- It keeps a tapered box column square, two thirds of the way up.
- Datum: outside corner of the two upright walls, at the column's foot.
- All four walls are 12 thick. At z = 1,300 the clear inside runs from x = 12 to 414.5 and from y = 12 to 541.
- The far wall in x leans in by 155 over 1,948 of height, the far wall in y by 160.
- The far wall in y is fitted last and closes the box.
- In one of the two columns, cables and hoses rise through it. They reach up to 80 from the upright line at x = 195, y = 280, farthest toward the last wall.
- The column takes 5.5 kN sideways near its top.
- 80 a year.

A flat plate across the box is the shortest way to stop its section from going out of square. It is laser-cut from 10 mm S235 and welded in.

The outline, 402 × 529, is the clear section at the plate's top face. The walls lean inward as they rise, so the square-cut edges touch at the top and leave under 1 mm at the bottom, which a fillet weld fills. No bevel is needed.

It is welded to three walls. The last one closes the box and only lies against it, since nobody can reach inside by then.

A 200 mm hole at (195, 280) lets the lines through. The outermost cable runs 80 mm from the hole's centre, so a 160 mm hole would leave it no gap, and it would chafe on the cut edge. The 200 mm hole gives the cable 20 mm of air and still leaves 83 mm of plate at the narrowest place. Both its edges are broken by 0.4 mm with a grinder after laser-cutting, so that they don't cut a line that is pulled through. The hole also joins the air spaces above and below for stress relief.

The part in build123d (millimetres):

```python
"""Upper diaphragm. x and y run from the brief's datum; z = 0 is the middle of the plate, 1,295 above that datum."""

import math
from build123d import *

RIB_T = 10
COLUMN_X, COLUMN_Y, COLUMN_H, COLUMN_T = 905, 10, 1948, 12
COLUMN_FOOT, COLUMN_HEAD = (530, 660), (375, 500)
DIAPHRAGM_ZS = (650, 1300)
CAP_AT = (1100, 290)
Z = Vector(0, 0, 1)
LOW = (Align.CENTER, Align.CENTER, Align.MIN)


def point(at, *p):
    return (at * Pos(*p)).position


def way(at, v):
    return point(at, *v) - at.position


def disc(d, z0, z1, at=Pos(), mode=Mode.ADD):
    with Locations(*[a * Pos(0, 0, min(z0, z1)) for a in (at if isinstance(at, list) else [at])]):
        Cylinder(d / 2, abs(z1 - z0), align=LOW, mode=mode)


def bore(d, z0, z1, at=Pos()):
    disc(d, z0, z1, at, Mode.SUBTRACT)


def prism(points, z0, z1, at=Pos(), mode=Mode.ADD):
    outline = Face(Wire.make_polygon([point(at, x, y, z0) for x, y in points]))
    extrude(outline, z1 - z0, dir=way(at, Z), mode=mode)


def plate(points, t):
    prism(points, -t / 2, t / 2)


SIDE_LEAN, BACK_LEAN = (math.atan2(foot - head, COLUMN_H) for foot, head in zip(COLUMN_FOOT, COLUMN_HEAD))


def column_at(z):
    """Outside width and depth of a column."""
    return [foot + (head - foot) * z / COLUMN_H for foot, head in zip(COLUMN_FOOT, COLUMN_HEAD)]


z = DIAPHRAGM_ZS[1]

w, d = (size - COLUMN_T / math.cos(lean) for size, lean in zip(column_at(z), (SIDE_LEAN, BACK_LEAN)))
with BuildPart() as piece:
    plate([(COLUMN_T, COLUMN_T), (w, COLUMN_T), (w, d), (COLUMN_T, d)], RIB_T)
    bore(200, -RIB_T, RIB_T, Pos(CAP_AT[0] - COLUMN_X, CAP_AT[1] - COLUMN_Y))  # 20 clear of the outermost cable
    chamfer(piece.edges().filter_by(GeomType.CIRCLE), 0.4)  # ground, for the lines' sake

result = piece.part
```
